- Double-acting air piston, 7 mm stroke, for a compact gripper. Heights are from its lowest face when down.
- Runs in a hard-anodised 50 mm bore on guide strip 2.5 × 1.55 mm, sealed by an X-ring 46 × 2.
- A 13.94 mm steel rod ends 4 mm up and takes an M5 countersunk screw from below. An O-ring 6 × 1.5 mm, recessed in the rod's end round the screw, seals against the piston.
- Overhead, a fixed 20 mm boss round the rod ends at 13 mm and must stop the piston when up; the wall round it is at 18.1 mm.
- Underneath, an end plug has a 23 mm dish, its floor 0.5 mm below the datum, opening at 45° to a rim at 3.1 mm. The piston must never touch it.
- 7 bar on either face, 1,374 N at most; about 1,000 N sideways if one jaw takes all the load.
- Ten million cycles; 1,000 pieces a year.

Every surface is round, so this is a turned part. 6061-T6 keeps the moving mass low, and a hard-anodised skin resists wear.

The height is nested between boss and plug. A 21 mm dish, 4.8 mm deep, takes in the boss; its floor at 6 mm meets the boss after exactly 7 mm. The rim, 10.8 mm up, then still has 0.3 mm to the wall, so air reaches the face all round the boss. Below, a 22 mm hub with a 45° flank sits in the plug's dish with 0.5 mm under it.

The rim is 49.6 mm across, so only strip and seal touch the bore. The strip's groove is 46.82 mm: with two thicknesses of 1.55 mm that makes 49.92 mm, or 0.08 mm of play before the coats. The X-ring's groove is 46.6 × 2.4 mm.

A 14 mm seat, 2 mm deep, centres the rod. Its floor is flat from the 5.5 mm screw hole outward, so the rod's O-ring, 6 mm inside and 9 mm outside, bears on it all round and no air passes along the screw. Rim, grooves, dish and seat are cut in one chucking to run true.

The model, in CadQuery:

```python
"""Piston."""

import cadquery as cq

EDGE = 0.3  # broken edges and small lead-ins
PLUG_T = 3.6
BORE_D = 50
BOSS_D = 20  # under the dividing wall: it guides the rod, and the piston lands on it when the jaws are open
BOSS_ROOM = 1
PISTON_PLAY = 0.4  # only the wear band and the seal touch the bore
PISTON_HUB_D = 22
PISTON_HUB_H = 6
PISTON_LAND = 0.8  # outside band and seal
PISTON_RIB = 0.7  # between them
PISTON_GROOVE_D = 46.6
PISTON_GROOVE_W = 2.4
X_RING_CORD = 2
BAND_GROOVE_W = 2.5  # for guide strip 2.5 x 1.55
BAND_T = 1.55
BAND_PLAY = 0.08  # in the bore, before the hard coats on bore and groove
PILOT_DEPTH = 2  # the rod's seat in the piston
PISTON_HOLE = 5.5
PISTON_SCREW_HEAD = 11.2
PISTON_SCREW_SUNK = 0.2
BAND_GROOVE_D = BORE_D - BAND_PLAY - 2 * BAND_T
BAND_Z = PLUG_T + PISTON_LAND + BAND_GROOVE_W / 2
PISTON_GROOVE_Z = BAND_Z + BAND_GROOVE_W / 2 + PISTON_RIB + PISTON_GROOVE_W / 2
PISTON_H = PISTON_GROOVE_Z + PISTON_GROOVE_W / 2 + PISTON_LAND
ROD_HOLE = 14


def section(points):
    """Half a turned piece's section, from (radius, z) corners."""
    return cq.Workplane("XZ").polyline(points).close()


r, hub, dish = (BORE_D - PISTON_PLAY) / 2, PISTON_HUB_D / 2, (BOSS_D + BOSS_ROOM) / 2
pilot, hole, sink, floor = ROD_HOLE / 2, PISTON_HOLE / 2, PISTON_SCREW_HEAD / 2 + PISTON_SCREW_SUNK, PISTON_HUB_H - PILOT_DEPTH
piston = section([
    (sink, 0), (hub, 0), (hub + PLUG_T, PLUG_T), (r - EDGE, PLUG_T), (r, PLUG_T + EDGE), (r, PISTON_H - EDGE), (r - EDGE, PISTON_H),
    (dish + EDGE, PISTON_H), (dish, PISTON_H - EDGE), (dish, PISTON_HUB_H), (pilot + EDGE, PISTON_HUB_H), (pilot, PISTON_HUB_H - EDGE),
    (pilot, floor), (hole, floor), (hole, sink - hole)]).revolve(360, (0, 0, 0), (0, 1, 0))

# Grooves for the wear band and the X-ring
for d, z, width in ((BAND_GROOVE_D, BAND_Z, BAND_GROOVE_W), (PISTON_GROOVE_D, PISTON_GROOVE_Z, PISTON_GROOVE_W)):
    groove = (
        cq.Workplane("XZ")
        .moveTo((d + X_RING_CORD) / 2, z)
        .rect(X_RING_CORD, width)
        .revolve(360, (0, 0, 0), (0, 1, 0))
    )
    piston = piston.cut(groove)

result = piston
```
